A small indoor robot rests on two swivel casters, and this piece joins the wheel of each to its stem. Heights are from the floor, other distances from the stem's axis.
- Steel stem, 6 mm, vertical, its lower end at 30 mm; it must hold fast.
- A ball bearing sits on the stem, its lower face at 39 mm. Only its inner ring, 8.2 mm across, may be touched.
- Wheel 30 mm in diameter and 12 mm wide, running on a 3 mm steel pin, 10 mm behind the stem and 15 mm high.
- All must swivel freely in a cone of 27 mm radius at 22 mm height and 14 mm at 40 mm.
- Load up to 105 N at the wheel, when someone leans on the robot.
- Carpet, dust and hair.
- 40 a year.

The load sits 10 mm off the stem, so the stem's grip decides the shape: 105 N × 10 mm = 1.05 N m. The hole holds the stem over 9 mm, from 30 to 39 mm high, and the moment presses its wall with about 6 × 1050 / (6 × 9²) = 13 MPa. Sintered PA12 stands that, and at 40 a year it needs no tool.

Stem and pin holes are reamed 0.05 mm under size for a press fit. Each cheek is 3.6 mm thick, so the pin bears on it with 52 / (3 × 3.6) = 5 MPa. The wheel has 0.4 mm of room on each side and 1.5 mm around it.

On top, a boss 8 mm across and 1 mm high meets the bearing's inner ring alone, and keeps the rest of the fork off the outer ring. The sides taper from the stem down to the pin. The fork comes nearest to the cone at its top, 38 mm high: there the corners of the 20 mm wide fork reach 11.5 mm from the axis, and the cone leaves 15.4 mm. The wheel comes nearer still: 24 mm high it reaches at most 22.8 mm from the axis, and the cone leaves 25.6 mm, so both turn inside it.

CAD program (CadQuery, mm):

```python
"""Caster fork. About its stem; the wheel's pin lies at -y."""

import math
import cadquery as cq

PLASTIC_PRESS = 0.05
ROLLER_D = 30
ROLLER_W = 12
ROLLER_PIN = 3
FORK_HALF = 10
CASTER_TRAIL = 10
FORK_TOP = 38
FORK_BOSS = (8, 1)
STEM_D = 6


def belt(a, ra, b, rb):
    """A flat shape: two circles and their common tangents."""
    lean = math.degrees(math.acos((ra - rb) / math.dist(a, b)))
    way = math.degrees(math.atan2(b[1] - a[1], b[0] - a[0]))

    def on(p, r, angle):
        t = math.radians(way + angle)
        return p[0] + r * math.cos(t), p[1] + r * math.sin(t)

    return (
        cq.Workplane("YZ")
        .moveTo(*on(a, ra, lean))
        .threePointArc(on(a, ra, 180), on(a, ra, -lean))
        .lineTo(*on(b, rb, -lean))
        .threePointArc(on(b, rb, 0), on(b, rb, lean))
        .close()
    )


axle, top = (-CASTER_TRAIL, ROLLER_D / 2), FORK_TOP + FORK_BOSS[1]

fork = belt(axle, 4.5, (0, FORK_TOP - 7), 9).extrude(FORK_HALF, both=True)
fork = fork.cut(
    cq.Workplane("XY", origin=(0, 0, FORK_TOP)).box(30, 30, 10, centered=(True, True, False))
)
fork = fork.union(
    cq.Workplane("XY", origin=(0, 0, FORK_TOP)).circle(FORK_BOSS[0] / 2).extrude(FORK_BOSS[1])
)

wheel = (
    cq.Workplane("YZ")
    .moveTo(*axle)
    .circle((ROLLER_D + 3) / 2)
    .extrude((ROLLER_W + 0.8) / 2, both=True)
)
pin = (
    cq.Workplane("YZ")
    .moveTo(*axle)
    .circle((ROLLER_PIN - PLASTIC_PRESS) / 2)
    .extrude(FORK_HALF, both=True)
)
stem = (
    cq.Workplane("XY", origin=(0, 0, ROLLER_D / 2))
    .circle((STEM_D - PLASTIC_PRESS) / 2)
    .extrude(top - ROLLER_D / 2)
)

result = fork.cut(wheel).cut(pin).cut(stem)
```
